A floor cabinet carries a heavy moving column on its deck. This member joins two corner posts along the cabinet's long side. The same piece must serve at the top and at the bottom.

- The posts' facing sides are 920 mm apart and 60 mm wide. It is joined to them permanently.
- A cover panel lies on its outer face, which is 2 mm inside the posts' outer faces. The panel's M5 screws are 14 and 906 mm from one post, 20 mm below the deck's underside or 20 mm above the floor pan.
- At the top, the deck rests on it, and two cross members meet its inner face, centred 40 mm from each post.
- Worst load, in a hard stop: 4 kN down at each cross member.
- The panel comes off for service, from outside only.
- 360 a year.

The load enters close to the posts, so bending is small: 4 kN × 40 mm = 160 N m. A 40 × 40 × 5 mm square tube in S235, with its corners rounded to 7.5 mm, has a section modulus of about 6,500 mm³, which gives 25 MPa. A thinner wall would carry that, but the panel's screws need thread. In 5 mm an M5 has six turns, so no nuts have to be welded inside a tube that nobody can reach into.

The tube is sawn square to 920 mm and drilled in a jig. Its flat faces suit deck or floor pan, panel and cross members alike. The two threaded holes are on the middle of one face, 14 mm from each end. That puts them 20 mm from the upper and the lower edge alike, so the piece fits top or bottom and either side. They also lie at mid-height, where bending stress is lowest.

The model, in build123d:

```python
"""Side rail, drawn standing on end: z runs along it from one post to the other, and x points out toward the panel."""

from itertools import product as combinations
from build123d import *

X, Y, Z = Vector(1, 0, 0), Vector(0, 1, 0), Vector(0, 0, 1)
CUT = Mode.SUBTRACT
CAB_L = 1080
POST_L = 80
FRAME_TUBE, FRAME_WALL, FRAME_R = 40, 5, 7.5
PANEL_EDGE = 14
SIDE_SPAN = CAB_L - 2 * POST_L


def place(origin, up=Z, x=None):
    return Location(Plane(origin, x_dir=x or (Y if abs(up.X) > 0.9 else X), z_dir=up))


def grid(xs, ys, zs):
    return [Vector(p) for p in combinations(*(v if isinstance(v, (tuple, list)) else (v,) for v in (xs, ys, zs)))]


def pair(half, middle=0):
    return (middle - half, middle + half)


def seats(points, up, frame=Location()):
    return [frame * place(p, up) for p in points]


def rod(points, way, d, length, mode=Mode.ADD):
    with Locations(*seats(points, way)):
        Cylinder(d / 2, length, align=(Align.CENTER, Align.CENTER, Align.MIN), mode=mode)


def holes(points, face, d, depth):
    """Holes that start at the points, in a face that looks along face."""
    rod(points, -face, d, depth, CUT)


def tube(w, h, wall, radius, length, start=0, end=0):
    """Rectangular tube from z = 0 to length; start and end are its mitres, which rise with x."""
    with BuildSketch(Plane.XY.offset(-w)) as section:
        RectangleRounded(w, h, radius)
        RectangleRounded(w - 2 * wall, h - 2 * wall, radius - wall, mode=CUT)
    extrude(section.sketch, length + 2 * w)
    split(bisect_by=Plane(Vector(), z_dir=Z.rotate(Axis.Y, -start)), keep=Keep.TOP)
    split(bisect_by=Plane(Z * length, z_dir=Z.rotate(Axis.Y, -end)), keep=Keep.BOTTOM)


def panel_holes(span):
    return pair(span / 2 - PANEL_EDGE)


span = SIDE_SPAN

with BuildPart() as rail:
    tube(FRAME_TUBE, FRAME_TUBE, FRAME_WALL, FRAME_R, span)
    holes(grid(FRAME_TUBE / 2, 0, [span / 2 + u for u in panel_holes(span)]), X, 5, FRAME_WALL)

result = rail.part
```
